The cover closes a servo bay in the top of a model delta's right wing and holds the servo in it. A worn servo must come out with a screwdriver.

Offsets from the centreline, stations from the nose, heights from the chord plane:

- Opening: offsets 123.5 to 166.5, stations 493 to 531, seat at height 7.4.
- The wing's skin, to be matched, lies at about 11.8 in front, 10.5 in the middle and 9.1 behind.
- Posts for 2 mm tapping screws at (162.3, 496.8), (162.3, 527.4) and (127.5, 527.4).
- Servo: lies on its side, output axis spanwise at station 515, height 2.3. Case 22.8 × 12.2 mm, its base 18.5 mm inboard of the ears' seat; the ears 32.3 mm long over both, their seat at offset 148, its holes 27.8 mm apart, centred on station 509.7.
- Servo arm: at offset 162.3, standing up through the cover and leaning 4° forward at mid travel, its tip 15.7 mm from the output axis, and swinging 45° each way from there.
- Pushrod force up to 19 N.
- 100 a year.

One piece does two jobs here: it completes the wing's surface and carries the servo. Three screws then release both together from the wing, once the servo's lead is unplugged in the body. The pushrod still holds the arm, so the arm's own screw is undone when the cover has been lifted. It is plain PLA, printed standing on its inner edge. That keeps the curved top smooth and sets the ear-screw holes upright.

The outline is 42.5 × 37.5 mm, with 0.25 mm of play all round. The servo's upper side reaches height 8.4, above the 7.4 seat, so the underside has a flat bed at 8.5. Two lugs, 4.6 mm thick, hang down to the ears and end at offset 148. Screws driven inboard along the span hold the servo there and take the pushrod's force.

The arm's slot runs from offset 158.6 to the outer edge and is 25.2 mm long at most, which clears the swing. The screw heads sit in 4.2 mm counterbores that follow the skin's height, so they don't stand far into the airflow.

The model, in CadQuery:

```python
"""Right servo cover, in its place on the aircraft: x is the offset, y is minus the station, z is the height."""

import math
from functools import cache
import cadquery as cq

GLUE = 0.1  # gap between the servo's side and its bed
PLAY = 0.25  # round the cover
FAR = 70  # above and below everything
BODY_ROWS = [(0, 3, 2, 66, 0), (40, 32, 19, 66, 0), (100, 51, 29.5, 66, 0), (160, 63.5, 36, 65, 100), (220, 71.5, 40.5, 63, 310),
             (280, 75, 43, 62, 640), (350, 77, 44, 62, 860), (420, 75, 42, 64, 900), (520, 67, 34, 75, 650), (630, 54, 19, 95, 210)]
HALF_SPAN, TIP_LEADING, TIP_TRAILING = 340, 519.5, 601
LEADING_SWEEP, TRAILING_SWEEP = 43, 4.8
THICKNESS, BLUNT = 0.10, 1.2  # NACA 0010 with a blunt trailing edge
ROOT = 116
PANEL_JOINT = 166.5
BAY_IN, BAY_FRONT, BAY_BACK = 123.5, 493, 531
COVER_SEAT = 7.4
COVER_SCREWS = [(162.3, 496.8), (162.3, 527.4), (127.5, 527.4)]
SLOT_IN, SLOT_FRONT, SLOT_BACK = 158.6, 499.2, 524.4
SERVO_STATION, SERVO_HEIGHT, SERVO_EARS = 515, 2.3, 148  # the output's axis; offset of the ears' seat
CASE_LONG = 22.8
CASE_WIDE = 12.2
CASE_DOWN = 18.5
CASE_END = 6.1
EAR_SPAN = 32.3
EAR_PITCH = 27.8
CASE_MIDDLE = CASE_END - CASE_LONG / 2


def leading_edge(x):
    return TIP_LEADING - (HALF_SPAN - abs(x)) * math.tan(math.radians(LEADING_SWEEP))


def trailing_edge(x):
    return TIP_TRAILING + (HALF_SPAN - abs(x)) * math.tan(math.radians(TRAILING_SWEEP))


def airfoil(u, thick):
    """Half the thickness of a NACA four-digit section at the share u of its chord."""
    return 5 * thick * (0.2969 * math.sqrt(u) - 0.126 * u - 0.3516 * u**2 + 0.2843 * u**3 - 0.1036 * u**4) + u * BLUNT / 2


@cache
def body_curves():
    """Fair curves through the rows. Widths and heights are faired as squares, which rounds the nose."""
    stations = [row[0] for row in BODY_ROWS]
    return [cq.Edge.makeSpline([cq.Vector(*p) for p in points], parameters=stations)
            for points in ([(s, w * w, c * c) for s, w, c, _, _ in BODY_ROWS], [(s, b / 100, f) for s, _, _, b, f in BODY_ROWS])]


def height_squared(x, s, side=1):
    """The square of the upper (1) or lower (-1) skin's height; negative outside the outline."""
    (_, wide, crown), (_, belly, fairing) = (curve.positionAt(s, mode="parameter").toTuple() for curve in body_curves())
    chord = trailing_edge(x) - leading_edge(x)
    u = (s - leading_edge(x)) / chord
    wing = airfoil(u, THICKNESS * chord) ** 2 if u > 0 else 1.1019 * (THICKNESS * chord) ** 2 * u
    body = crown * (wide - x * x) / (wide + x * x)
    fillet_in = max(fairing - abs(wing - body), 0) ** 3 / (6 * max(fairing, 1) ** 2)
    flatten = 1 - (1 - belly) * max(1 - (x / ROOT) ** 2, 0) ** 2 if side < 0 else 1
    return (max(wing, body) + fillet_in) * flatten**2


def height(x, s, side=1):
    return side * math.sqrt(max(height_squared(x, s, side), 0))


def skin_point(x, s, side=1):
    return cq.Vector(x, -s, height(x, s, side))


def steps(first, last, count):
    return [first + (last - first) * k / count for k in range(count + 1)]


def wing_loft():
    """The right wing."""
    sections = []
    for x in (ROOT - 1, HALF_SPAN + 1):
        chord = trailing_edge(x) - leading_edge(x)
        points = [skin_point(x, leading_edge(x) + chord * t * t, 1 if t >= 0 else -1) for t in steps(-1, 1, 28)]
        skin = cq.Edge.makeSpline(points, parameters=list(range(len(points))))
        sections.append(cq.Wire.assembleEdges([skin, cq.Edge.makeLine(points[-1], points[0])]))
    return cq.Solid.makeLoft(sections, True)


def across(s):
    """The section at a station: x to the right, y up, extruding aft."""
    return cq.Workplane("XZ", origin=(0, -s, 0))


SIDES = (1, -1)  # aft, forward


def in_plan(points):
    return [(x, -s) for x, s in points]


def block(x0, x1, s0, s1, z0=-FAR, z1=FAR):
    return cq.Workplane("XY", origin=(x0, -s1, z0)).box(x1 - x0, s1 - s0, z1 - z0, centered=False)


def screw_seat(x, s):
    return round(height(x, s) - 0.5, 1)


def make_right_servo_cover():
    top = SERVO_HEIGHT + CASE_WIDE / 2 + GLUE
    ears = [SERVO_STATION + CASE_MIDDLE + way * EAR_PITCH / 2 for way in SIDES]
    cover = (
        cq.Workplane(obj=wing_loft())
        .intersect(block(BAY_IN + PLAY, PANEL_JOINT - PLAY, BAY_FRONT + PLAY, BAY_BACK - PLAY, COVER_SEAT))
        .faces(">Y").edges(">Z").fillet(0.4)
    )
    # Bed for the servo's side, with 1 mm to spare under its base, and for its ears
    for heel, long in ((SERVO_EARS - CASE_DOWN - 1, SERVO_STATION + CASE_END + 1 - BAY_FRONT), (SERVO_EARS - 16, EAR_SPAN + 1)):
        cover = cover.cut(
            across(BAY_FRONT)
            .polyline([(heel - 2, top - 2), (SLOT_IN + 1.7, top - 2), (SLOT_IN - 0.3, top), (heel, top)])
            .close()
            .extrude(long)
        )
    for s in ears:  # lugs for its ears
        cover = cover.union(
            across(s)
            .polyline([(SERVO_EARS - 15.5, top + 0.3), (SERVO_EARS - 6.5, SERVO_HEIGHT - 2.5),
                       (SERVO_EARS, SERVO_HEIGHT - 2.5), (SERVO_EARS, top + 0.3)])
            .close()
            .extrude(2.3, both=True)
        )
    for s in ears:
        cover = cover.cut(cq.Workplane("YZ", origin=(SERVO_EARS - 6.5, -s, SERVO_HEIGHT)).circle(1.6 / 2).extrude(6.5))
    cover = cover.cut(  # slot for the arm
        cq.Workplane("XY")
        .polyline(in_plan([(SLOT_IN, SLOT_FRONT + 2), (SLOT_IN, SLOT_BACK), (PANEL_JOINT, SLOT_BACK), (PANEL_JOINT, SLOT_FRONT)]))
        .close()
        .extrude(FAR, both=True)
    )
    return (
        cover.copyWorkplane(cq.Workplane("XY"))
        .pushPoints([(x, -s, screw_seat(x, s) + 2) for x, s in COVER_SCREWS])
        .cboreHole(2.4, 4.2, 2, 8)
    )


result = make_right_servo_cover()
```
